The front axle of a 14.8 t feed vehicle swings 3° each way about one fixed pin, 40 of which are needed a year. Measured from the front face of the front support, the pin passes a 25 mm plate, a 290 mm gap and a second 25 mm plate; both plates have 60.3 mm holes. In the gap turn two greased bronze bushes, 60 mm in the bore and 50 mm long, with their centres 234 mm apart. A 10 mm retaining plate lies on the front face and is held by two M10 screws, 15 mm either side of centre. At peak pull one support takes 102 kN. The pin must draw out forwards for service, after years of manure and washing.

Bending decides the pin. The support's centre lies 40.5 mm from the bush's centre, so 102 kN gives 4.1 kN m, and a solid 60 mm section sees 195 MPa. C45 bears that and can be induction-hardened where the bushes run.

It is turned from bar, hardened, ground and hard-chromed against wear and corrosion. The ground size leaves 0.12 mm to the bush; the chrome takes up a third, so 0.08 mm of running play remains.

There is no shoulder or groove, so the pin slides out forwards through both supports. It is 343 mm long: 340 across the supports, plus a 3 mm tapered lead that finds the second hole. The front end stays soft, because it takes two M10 threads, 18 mm deep, for the retaining plate. A 1 mm chamfer breaks its edge.

CAD program (CadQuery, mm):

```python
"""Cradle pin."""

import cadquery as cq

ROCK_PIN_D = 60
BEARER_T = 25
BEARER_GAP = 290
ROCK_PIN_LEAD = 3
ROCK_PIN_FIT = 0.12
FLAG_SCREWS, FLAG_SCREW_DEEP = ((0, -15), (0, 15)), 18
ROCK_PIN_L = BEARER_GAP + 2 * BEARER_T + ROCK_PIN_LEAD
COARSE = {10: 1.5, 12: 1.75}  # pitch


def tapped(face, d, places, depth):
    """Blind threads, each with the rest of its core hole under it."""
    return face.pushPoints(places).cboreHole(d - COARSE[d], d, depth, depth + 4 * COARSE[d])


def make_cradle_pin():
    """Hardened where it runs, ground and hard-chromed; its flag is screwed to the soft end."""
    r = (ROCK_PIN_D - ROCK_PIN_FIT) / 2
    pin = (
        cq.Workplane("XZ")
        .polyline([(0, 0), (r - 1, 0), (r, -1), (r, ROCK_PIN_LEAD - ROCK_PIN_L), (r - ROCK_PIN_LEAD, -ROCK_PIN_L), (0, -ROCK_PIN_L)])
        .close()
        .revolve(360, (0, 0, 0), (0, 1, 0))
    )
    return tapped(pin.faces(">Z").workplane(origin=(0, 0, 0)), 10, FLAG_SCREWS, FLAG_SCREW_DEEP)


result = make_cradle_pin()
```
